- Frame of a table-clamped hand grain mill; it leads grain from hopper to auger. 50,000 a year.
- Datum: the horizontal shaft axis and the front face; distances run back toward the crank.
- Auger: 30 mm flight up to 71 mm, then a 16.8 mm journal. Crank hub from 108.5 mm; the shaft slides 3 mm forward.
- On the front face: an 89 mm disc on three M4 screws, 31.5 mm from the axis at 45°, 135° and 270°; a bridge with 6.9 x 2 mm spigots at ±51 mm and M5 bolts at ±60.5 mm.
- Hopper: upright axis at 52 mm; neck 80.8 mm inside, resting 47 mm above the shaft. Its channels take 6 x 4 mm lugs, 84 mm across, at 56 mm.
- Table tops to 40 mm, pinched by an M8 screw with 2,000 N; a 50 mm bowl under the disc.
- Hand: 144 N at 167 mm radius, 181 mm back. Bridge: 600 N forward.
- Wet food, washed by hand.

So many neighbours around one food passage call for a single casting: iron in green sand, parted on the plane of symmetry, with one core for barrel and throat, then tinned. The barrel is 35 mm inside with 4.5 mm walls. Four ribs, 1 mm high, stop the grain from circling and leave the flight 1.5 mm; they stand at 45° to the parting, so the core draws.

The rear bearing is 17 mm across and 23 mm long. It and the spigot holes are cut in one set-up, so that the bridge lines up.

The sole lies 103 mm below the shaft, which leaves 58 mm under the disc. The foot is 70 mm wide against the hand's 39 N m of rocking. The column's 30 x 4.5 mm front rib carries that moment at about 60 MPa. The jaw opens 42 mm, which leaves the thickest top 2 mm of play. Its lower inside corner, which the clamp bends open, has a 6 mm radius. The clamp screw's loop meets the boss when the tip stands 21 mm above the lower jaw, so table tops from 21 mm are gripped; a jaw of 50 mm would miss those thinner than 29 mm. Tops under 21 mm are not gripped without a packing board that makes up the difference. The screw's designer is asked for 7 mm more thread and shank, 39 and 40 mm, which the boss takes unchanged: the tip would then rise 28 mm and grip tops from 14 mm, and only thinner ones would need the board.

CAD program (FreeCAD, mm):

```python
"""Body. The shaft lies along x with the crank at +x; x = 0 is the hopper's axis, 52 mm behind the front face, which is at x = -52."""

import FreeCAD as App
import Part
from FreeCAD import Vector
from math import cos, hypot, radians, sin, sqrt, tan

AXIS_Z = 213  # the shaft above the clamp screw's loop
DRAFT, STOCK = 1.5, 2  # of the castings; stock on faces that are machined
FACE_X, BARREL_END, BOSS_END = -52, 26.5, 45
BARREL_D, BOSS_D, BEARING_D = 44, 25, 17
BORE_D, BORE_END, CORE_PRINT = 35, 22, 25
RIBS, RIB_R, RIB_HIGH = 4, 4, 1  # keep the grain from circling with the auger; they stand off the parting, so that the core draws
THROAT = [(0, 27.5, 16.5), (8, 28, 20.5), (15, 28.5, 23.3), (22, 29, 25.8), (29, 30, 28.6), (35, 32.5, 32), (40, 36.5, 36.5), (44, 40, 40)]
FUNNEL = [(5, 20, 13), (15, 22, 17), (25, 24, 21.5), (33, 26.5, 26), (40, 30.5, 30.5), (47, 35, 35)]
BEAD_D, BEAD_Z, COLLAR_D, COLLAR_TOP = 83, 47, 79.6, 64
LUG_Z, LUG_W, LUG_H, LUG_OUT = 56, 6, 4, 2.2
PLAQUE_Z, PLAQUE_W, PLAQUE_H, PLAQUE_OUT = 25.5, 33, 14, 1
FLANGE_D, FLANGE_BACK, LOBE_TIP = 73, -47, 43
SCREW_R, SCREW_ANGLES, SCREW_D, SCREW_L = 31.5, (45, 135, 270), 4, 10
EAR_Y, EAR_ROOT, EAR_TIP, EAR_BACK = 67, 35, 23, -43.5
BOLT_Y, SLOT_W, SEAT_X, SEAT_D = 60.5, 6.5, -47, 14
SPIGOT_Y = 51
SPIGOT_H = 2
SPIGOT_HOLE = 7
GUSSET_Y, GUSSET_X, RIB_T = 39, -30, 4.5
WEB_T, FLARE_R, POST_X, POST_W = 7, 32, 2.5, 30
KNEE_Z, SHOULDER_Z, BACK_X = -72, -89, 41.5
SOLE_Z, FOOT_T, FOOT_FRONT, FOOT_BACK, FOOT_W, NOTCH_W, NOTCH_Y = -103, 6.5, -16, 15, 70, 7, 25
TOE_Y, TOE_T = 19, 3.6  # the foot is thick under the column, where the crank rocks it, and thins toward its toes
SOLE_END, SOLE_R = 17.3, 2.286  # the sole is milled flat and ends in the cutter's radius
GAP_X, JAW_Z, JAW_BOTTOM, JAW_W, JAW_BOSS_D, CLAMP_X = 17.5, -145, -163, 19, 20, -3.5  # the jaw opens little wider than the thickest top, so that the clamp screw reaches thinner ones
JAW_R = 6  # the inside corner of the jaw, which the clamp screw bends open
RECESS_D = 14
RECESS_DEEP = 5.5
STOCK_WIRE = 7.938
CLAMP_SCREW = (8, STOCK_WIRE, 32, 33, 30, 12.5, 14)

ORIGIN, X, Y, Z = Vector(0, 0, 0), Vector(1, 0, 0), Vector(0, 1, 0), Vector(0, 0, 1)


def along_x(part, x):
    """Lays a part on the shaft, with its own z toward the crank."""
    return part.rotated(ORIGIN, Vector(1, 1, 1), 120).translated(Vector(x, 0, 0))


def both_sides(part):
    """A part and its mirror image across the parting plane."""
    return part.fuse(part.mirror(ORIGIN, Y))


def outline(points, plane="XZ", offset=0):
    """A closed line through points; a third number at a point is the radius of its corner."""
    place = {
        "XY": lambda x, y: Vector(x, y, offset),
        "XZ": lambda x, y: Vector(x, offset, y),
        "YZ": lambda x, y: Vector(offset, x, y),
    }[plane]
    corners = [place(*p[:2]) for p in points]
    path = []
    for i, (corner, (_, _, *r)) in enumerate(zip(corners, points)):
        if not r:
            path.append([corner])
            continue
        a, b = [(p - corner).normalize() for p in (corners[i - 1], corners[(i + 1) % len(corners)])]
        half = a.getAngle(b) / 2
        start, end = [corner + v * (r[0] / tan(half)) for v in (a, b)]
        middle = corner + (a + b).normalize() * (r[0] / sin(half) - r[0])
        path.append([start, middle, end])
    edges = []
    for i, bend in enumerate(path):
        if len(bend) == 3:
            edges.append(Part.Arc(*bend).toShape())
        edges.append(Part.LineSegment(bend[-1], path[(i + 1) % len(path)][0]).toShape())
    return Part.Wire(edges)


def draw(wire, width):
    """Extrudes an outline on the parting plane both ways, with draft."""
    end = wire.makeOffset2D(-width / 2 * tan(radians(DRAFT)), 2).Wires[0]
    faces = []
    for y in (-width / 2, width / 2):
        tip = end.translated(Vector(0, y, 0))
        faces.append(Part.Face(tip))
        for side in Part.makeLoft([wire, tip], False, True).Faces:
            # Flat sides are true planes, which removeSplitter can merge
            if not any(isinstance(e.Curve, Part.Circle) for e in side.Edges):
                corners = [v.Point for v in side.OuterWire.OrderedVertexes]
                side = Part.Face(Part.makePolygon(corners + corners[:1]))
            faces.append(side)
    return Part.makeSolid(Part.Shell(faces))


def span(x0, x1, y0, y1, *r):
    return [(x0, y0, *r), (x1, y0, *r), (x1, y1, *r), (x0, y1, *r)]


def edges_of(part):
    return [e for e in part.Edges if not e.Degenerated]


def parallel(part, axis):
    """The straight edges of a part that run along an axis."""
    return [e for e in edges_of(part) if isinstance(e.Curve, Part.Line) and e.tangentAt(e.FirstParameter).cross(axis).Length < 1e-4]


def point_at(edge, share):
    return edge.valueAt(edge.getParameterByLength(edge.Length * share))


def soften(part, edges, radius, where):
    """Rounds those edges whose midpoint passes a test."""
    return part.makeFillet(radius, [e for e in edges if where(point_at(e, 0.5))])


def blend(body, part, radius, where=lambda p: True):
    """Joins a part to a body and rounds the edges where they meet."""
    whole = body.fuse(part).removeSplitter()
    old = Part.makeCompound(edges_of(body) + edges_of(part))
    new = [e for e in edges_of(whole) if any(Part.Vertex(point_at(e, s)).distToShape(old)[0] > 1e-3 for s in (0.3, 0.6))]
    return soften(whole, new, radius, where)


def boss(d, length, edge):
    """A round as it leaves the sand, along z: ends crowned for draft, edges rounded."""
    crown = d / 2 * tan(radians(2 * DRAFT))
    side = outline([(0, 0), (d / 2, crown, edge), (d / 2, length - crown, edge), (0, length)])
    return Part.Face(side).revolve(ORIGIN, Z, 360)


def oval_loft(rows):
    """Through ellipses given as height, half length and half width."""
    ovals = [Part.Wire([Part.Ellipse(Vector(0, 0, z), a, b).toShape()]) for z, a, b in rows]
    return Part.makeLoft(ovals, True, False, False, 8)


def flange_and_ears():
    front = FACE_X - STOCK - 1
    deep = EAR_Y - BOLT_Y + SLOT_W / 2
    mouth, end = [(SLOT_W + 0.8) / 2 - n * deep * tan(radians(DRAFT)) for n in (1, 2)]
    ear = outline([(0, -EAR_ROOT / 2), (EAR_Y, -EAR_TIP / 2, 1.5), (EAR_Y, -mouth, 1.5), (EAR_Y - deep, -end, 3),
                   (EAR_Y - deep, end, 3), (EAR_Y, mouth, 1.5), (EAR_Y, EAR_TIP / 2, 1.5), (0, EAR_ROOT / 2)], "YZ", front - 1)
    ears = draw(outline(span(front, EAR_BACK, -EAR_ROOT, EAR_ROOT)), 2 * EAR_Y + 2)
    ears = ears.common(both_sides(Part.Face(ear).extrude(Vector(1 - front, 0, 0))))

    # The round's seam lies under a lobe
    flange = along_x(Part.makeCylinder(FLANGE_D / 2, EAR_BACK - front), front).rotated(ORIGIN, X, SCREW_ANGLES[0])
    lobe = outline([(LOBE_TIP, 0), (LOBE_TIP - 15, 18), (LOBE_TIP - 15, -18)], "YZ", front)
    lobe = Part.Face(lobe).extrude(Vector(EAR_BACK - front, 0, 0))
    flange = flange.multiFuse([lobe.rotated(ORIGIN, X, a) for a in SCREW_ANGLES]).removeSplitter()
    flange = soften(flange, parallel(flange, X), 6, lambda p: abs(p.z) > 1)
    flange = flange.common(draw(outline(span(front, FLANGE_BACK, -EAR_Y, EAR_Y)), 2 * EAR_Y))
    flange = soften(flange, edges_of(flange), 1, lambda p: p.x > FLANGE_BACK - 1.5 and hypot(p.y, p.z) > SCREW_R)
    return flange.fuse(ears).removeSplitter()


def foot_and_ribs():
    """The notched foot, the rib round the jaw, and the front rib of the column's T."""
    top, sole = SOLE_Z + FOOT_T, SOLE_Z - STOCK - 0.5
    part = draw(outline(span(FOOT_FRONT, FOOT_BACK, sole, top)), FOOT_W)
    toe = outline([(TOE_Y, top), (FOOT_W / 2, SOLE_Z + TOE_T), (FOOT_W / 2, top)], "YZ", -FOOT_W)
    part = part.cut(both_sides(Part.Face(toe).extrude(Vector(2 * FOOT_W, 0, 0))))

    x, wide = (FOOT_FRONT + FOOT_BACK) / 2, (NOTCH_W + 3) / 2
    narrow = wide - NOTCH_Y / 2 * tan(radians(7))
    notch = outline([(x - narrow, NOTCH_Y, 3), (x + narrow, NOTCH_Y, 3), (x + wide, 1.5 * NOTCH_Y), (x - wide, 1.5 * NOTCH_Y)],
                    "XY", SOLE_Z - 2 * FOOT_T)
    part = part.cut(both_sides(Part.Face(notch).extrude(Vector(0, 0, 4 * FOOT_T))))
    part = soften(part, parallel(part, Z), 2, lambda p: abs(p.y) > NOTCH_Y + 5)

    rib = outline([(POST_X, top), (POST_X, sole), (GAP_X, sole, 2.5), (GAP_X, JAW_Z, JAW_R), (CLAMP_X, JAW_Z), (CLAMP_X, JAW_Z - RIB_T),
                   (GAP_X + RIB_T, JAW_Z - RIB_T, 6), (GAP_X + RIB_T, top, 6)])
    part = part.fuse(draw(rib, JAW_W)).removeSplitter()
    post = outline(span(POST_X - RIB_T / 2, POST_X + RIB_T / 2, SOLE_Z + 1, -BARREL_D / 4))
    part = part.fuse(draw(post, POST_W)).removeSplitter()
    part = soften(part, parallel(part, Z), 1.5, lambda p: abs(p.y) > 1 and p.z > top)
    return soften(part, edges_of(part), 3, lambda p: abs(p.z - top) < 0.6 and abs(p.x - POST_X) < RIB_T and 1 < abs(p.y) < POST_W / 2 + 1)


def barrel_and_throat():
    ends = [outline(span(FACE_X + 2.5, x, -t / 2, t / 2, 1.8), "XZ", y)
            for y, x, t in ((BORE_D / 2, GUSSET_X, RIB_T + 0.5), (GUSSET_Y, EAR_BACK - 1.5, RIB_T - 0.5))]
    gussets = both_sides(Part.makeLoft(ends, True, True))

    plaque = outline(span(-PLAQUE_W / 2, PLAQUE_W / 2, PLAQUE_Z - PLAQUE_H / 2, PLAQUE_Z + PLAQUE_H / 2, 2))
    plaque = Part.Face(plaque).extrude(Vector(0, -BEAD_D / 2, 0))
    plaque = plaque.common(oval_loft([(z, a + PLAQUE_OUT, b + PLAQUE_OUT) for z, a, b in THROAT]))

    part = draw(outline(span(FACE_X - 1, BARREL_END, -BARREL_D, BARREL_D)), 2 * BARREL_D)
    part = part.common(along_x(Part.makeCylinder(BARREL_D / 2, BOSS_END - FACE_X), FACE_X))
    part = blend(part, oval_loft(THROAT), 2.5, lambda p: p.x < BARREL_END - 2)
    part = blend(part, gussets, 2)
    return part.fuse(plaque)


def body_outside():
    """The body as the pattern forms it, parted at y = 0, with stock on flange and sole."""
    r = BARREL_D / 2
    # The web of column and jaw, which flares into the barrel's rear
    web = outline([(POST_X, 0), (POST_X, SOLE_Z + 1), (GAP_X + 2, SOLE_Z + 1), (GAP_X + 2, JAW_Z - 2), (CLAMP_X, JAW_Z - 2), (CLAMP_X, JAW_BOTTOM + 1),
                   (BACK_X, JAW_BOTTOM + 1, 10), (BACK_X, SHOULDER_Z, 10), (BARREL_END, KNEE_Z, 10), (BARREL_END, 0)])
    y = WEB_T / 2 + FLARE_R
    z = -sqrt((r + FLARE_R) ** 2 - y**2)
    k = r / (r + FLARE_R)
    x = -BACK_X - 1
    bend = Vector(x, y, z) + (Vector(0, -y, -z).normalize() - Y).normalize() * FLARE_R
    right = [Vector(x, WEB_T / 2, -AXIS_Z), Vector(x, WEB_T / 2, z), bend, Vector(x, k * y, k * z)]
    left = [Vector(p.x, -p.y, p.z) for p in right]
    flare = Part.Wire([
        Part.LineSegment(right[0], right[1]).toShape(),
        Part.Arc(right[1], right[2], right[3]).toShape(),
        Part.Arc(right[3], Vector(x, 0, r), left[3]).toShape(),
        Part.Arc(left[3], left[2], left[1]).toShape(),
        Part.LineSegment(left[1], left[0]).toShape(),
        Part.LineSegment(left[0], right[0]).toShape(),
    ])
    part = draw(web, BARREL_D + 4).common(Part.Face(flare).extrude(Vector(2 * (BACK_X + 1), 0, 0)))
    part = soften(part, edges_of(part), 1.5, lambda p: abs(p.y) > 1.9 and p.z < -1 and (p.x > BARREL_END - 1 or p.z < JAW_BOTTOM + 2))
    # Above the flare the barrel takes over
    part = part.common(Part.makeBox(4 * BACK_X, 4 * r, AXIS_Z + k * z, Vector(-2 * BACK_X, -2 * r, -AXIS_Z)))
    part = part.fuse(barrel_and_throat()).removeSplitter()
    part = blend(part, foot_and_ribs(), 2.5, lambda p: p.x > CLAMP_X + 1)
    part = blend(part, flange_and_ears(), 3, lambda p: abs(p.z) > EAR_ROOT / 2 + 1 and p.x > FLANGE_BACK - 1)

    # Clamp boss, rear bearing, collar with its bead, bayonet lugs
    part = part.fuse(boss(JAW_BOSS_D, JAW_Z - JAW_BOTTOM + 1, 2).translated(Vector(CLAMP_X, 0, JAW_BOTTOM - 0.5))).removeSplitter()
    part = blend(part, along_x(boss(BOSS_D, BOSS_END - BORE_END, 1.5), BORE_END), 2)
    collar = outline([(0, BEAD_Z - 5), (BEAD_D / 2 - 4, BEAD_Z - 5), (BEAD_D / 2, BEAD_Z - 3, 1), (BEAD_D / 2, BEAD_Z - 0.1, 1), (COLLAR_D / 2, BEAD_Z),
                      (COLLAR_D / 2, COLLAR_TOP - 1), (COLLAR_D / 2 - 2, COLLAR_TOP), (0, COLLAR_TOP + 2)])
    part = part.fuse(Part.Face(collar).revolve(ORIGIN, Z, 360))
    w, h = LUG_W + 2.1, LUG_H + 2.1
    return part.fuse(draw(outline(span(-w / 2, w / 2, LUG_Z - h / 2, LUG_Z + h / 2, 2)), COLLAR_D + 2 * LUG_OUT))


def body_core():
    """The room in barrel and throat, with a print at each mouth."""
    start, (top, mouth, _) = FACE_X - CORE_PRINT, FUNNEL[-1]
    rib = along_x(Part.makeCylinder(RIB_R, BORE_END - FACE_X + 1, Vector(BORE_D / 2 + RIB_R - RIB_HIGH, 0, 0)), FACE_X - 1)
    ribs = [rib.rotated(ORIGIN, X, (180 + 360 * i) / RIBS) for i in range(RIBS)]
    cap = outline([(0, top), (mouth, top), (mouth + 0.5, COLLAR_TOP + CORE_PRINT), (0, COLLAR_TOP + CORE_PRINT + 2)])
    # The round's seam lies under a rib
    core = along_x(boss(BORE_D, BORE_END - start, 3), start).rotated(ORIGIN, X, 180 / RIBS)
    return core.cut(ribs).fuse(oval_loft(FUNNEL)).fuse(Part.Face(cap).revolve(ORIGIN, Z, 360))


def screw_places():
    return [(SCREW_R * cos(radians(a)), SCREW_R * sin(radians(a))) for a in SCREW_ANGLES]


part = body_outside().cut(body_core())
part = part.cut(Part.makeBox(10 * STOCK, 4 * EAR_Y, 4 * EAR_Y, Vector(FACE_X - 10 * STOCK, -2 * EAR_Y, -2 * EAR_Y)))

sole = outline(span(2 * FOOT_FRONT, SOLE_END, SOLE_Z - 15, SOLE_Z, SOLE_R), "XZ", -FOOT_W)
part = part.cut(Part.Face(sole).extrude(Vector(0, 2 * FOOT_W, 0)))

r = SEAT_D / 2
inner, outer = [[Vector(SEAT_X, y, z) for z in (-r, r)] for y in (BOLT_Y, BOLT_Y + SEAT_D)]
seat = Part.Wire([
    Part.Arc(inner[0], Vector(SEAT_X, BOLT_Y - r, 0), inner[1]).toShape(),
    Part.LineSegment(inner[1], outer[1]).toShape(),
    Part.LineSegment(outer[1], outer[0]).toShape(),
    Part.LineSegment(outer[0], inner[0]).toShape(),
])
part = part.cut(both_sides(Part.Face(seat).extrude(Vector(4, 0, 0))))
part = part.cut(along_x(Part.makeCylinder(BEARING_D / 2, BOSS_END + 1), 0))

screws = [along_x(Part.makeCylinder(SCREW_D / 2, SCREW_L, Vector(y, z, 0)), FACE_X) for y, z in screw_places()]
spigots = [along_x(Part.makeCylinder(SPIGOT_HOLE / 2, SPIGOT_H + 0.5, Vector(y, 0, 0)), FACE_X) for y in (-SPIGOT_Y, SPIGOT_Y)]
part = part.cut(screws).cut(spigots)

clamp = Part.makeCylinder(CLAMP_SCREW[0] / 2, JAW_Z - JAW_BOTTOM + 2, Vector(CLAMP_X, 0, JAW_BOTTOM - 1))
recess = Part.makeCylinder(RECESS_D / 2, 2 * RECESS_DEEP, Vector(CLAMP_X, 0, JAW_BOTTOM - RECESS_DEEP))
cone = Part.makeCone(RECESS_D / 2, 0, 0.3 * RECESS_D, Vector(CLAMP_X, 0, JAW_BOTTOM + RECESS_DEEP))
part = part.cut(clamp).cut(recess).cut(cone).removeSplitter()

result = part
Part.show(result)
```
